A 12 g flight controller has to float on four stretched rubber bands in the middle of a racing quadcopter, and this part carries it. The controller screws on with M3 at 30.5 mm square or M2 at 20 mm square. Each band is 4 mm wide, pulls outward with 9 N parallel to a 45 degree diagonal, 8.7 mm to the side away from the fore-and-aft line, and hooks on 21.5 mm from the centre. Open solder joints at battery voltage lie a few millimetres below, with two rubber stops at (-3.5, 15.3) and (3.5, -15.3), x being fore and aft. Neighbouring plates at the same height begin 24.3 mm fore and aft of the centre, and 29.3 mm from it along the diagonals; between the two their edges slant inward, from (24.3, 15.5) to (22.5, 19) and likewise at the other three corners. The battery plug stands upright through this height, its housing 16 mm long fore and aft and 8.3 mm wide, centred at (0, -30.5). Make it light, for 2,000 craft a year.

Live joints underneath rule out any sheet that conducts. Phenolic laminate insulates and is light; 1.5 mm is routed to shape.

Four triangular windows take out the middle and leave an X of ribs 4.7 mm wide inside a rim. The ribs lie on the diagonals, where the 20 mm pattern needs its 2.2 mm holes, and the 3.2 mm holes of the 30.5 mm pattern sit in the corners. The side bars of the rim cover the outer half of each rubber stop.

Each band hooks behind a finger at the corner, against an edge 21.5 mm out. A small lip at the finger's tip keeps the band on. The finger is 2.8 mm wide and takes the pull 3.7 mm from its root: 9 x 3.7 / (1.5 x 2.8² / 6) = 17 MPa, which the laminate bears. The ends stop at x = 19.2, and the plate can swing 4.5 mm fore and aft before its corners reach the slanted edges of its neighbours; along the diagonals it has 3.6 mm on the side away from the battery plug. Towards the plug it has less: 2.3 mm along the diagonals and 1.7 mm straight sideways, before a finger touches the housing.

The part in CadQuery (millimetres):

```python
"""Damping plate."""

from math import cos, radians, sin, tan
import cadquery as cq

THIN = 1.5
M3_CLEAR = 3.2
M2_CLEAR = 2.2
ARM_ANGLE = 45


def on_arm(u, w, *radius):
    """x and y of a place u out along the 45 degree diagonal and w to its side, away from the x axis."""
    a = radians(ARM_ANGLE)
    return (u * cos(a) - w * sin(a), u * sin(a) + w * cos(a), *radius)


BAND_INNER_U = 21.5
STACK, SMALL_STACK = 30.5, 20  # flight controller patterns, 30.5 x 30.5 M3 and 20 x 20 M2
DAMPER_QUARTER = [(17.3, 10.5, 2), (19.2, 12.7, 3), (19.2, 19.2, 3.5), on_arm(24.3, 2.9, 1), on_arm(24.3, 12.4, 3),
                  on_arm(20, 12.4, 0.6), on_arm(20, 11, 0.6), on_arm(BAND_INNER_U, 11, 0.8), on_arm(BAND_INNER_U, 5, 0.8),
                  on_arm(19.6, 5, 0.8), on_arm(19.6, 7.3, 1)]
DAMPER_APEX, DAMPER_SIDE_WINDOW, DAMPER_END_WINDOW, DAMPER_WINDOW_R = 3.3, 15.3, 13.3, 1.5


def rounded(corners):
    """A closed outline through corners (x, y, radius)."""
    arcs = []
    for before, (x, y, radius), after in zip(corners[-1:] + corners[:-1], corners, corners[1:] + corners[:1]):
        corner = cq.Vector(x, y)
        back = (cq.Vector(*before[:2]) - corner).normalized()
        ahead = (cq.Vector(*after[:2]) - corner).normalized()
        setback = radius / tan(back.getAngle(ahead) / 2)
        arcs.append((corner + back * setback, corner + ahead * setback))

    first = arcs[0][1]
    outline = cq.Workplane("XY").moveTo(first.x, first.y)
    for start, end in arcs[1:] + arcs[:1]:
        outline = outline.lineTo(start.x, start.y).tangentArcPoint(end, relative=False)
    return outline.close()


def both_sides(half):
    """The corners of one side, and their mirror image across the x axis."""
    return half + [(x, -y, r) for x, y, r in reversed(half)]


def four_sides(quarter):
    return both_sides(quarter + [(-x, y, r) for x, y, r in reversed(quarter)])


plate = rounded(four_sides(DAMPER_QUARTER)).extrude(THIN)

for start, reach in ((0, DAMPER_END_WINDOW), (90, DAMPER_SIDE_WINDOW)):
    half = reach - DAMPER_APEX
    window = rounded(
        [(x, y, DAMPER_WINDOW_R) for x, y in ((DAMPER_APEX, 0), (reach, -half), (reach, half))]
    ).extrude(THIN)
    for angle in (start, start + 180):
        plate = plate.cut(window.rotate((0, 0, 0), (0, 0, 1), angle))

plate = (
    plate.faces(">Z").workplane(origin=(0, 0, THIN))
    .rarray(STACK, STACK, 2, 2).hole(M3_CLEAR)
    .faces(">Z").workplane(origin=(0, 0, THIN))
    .rarray(SMALL_STACK, SMALL_STACK, 2, 2).hole(M2_CLEAR)
)

result = plate
```
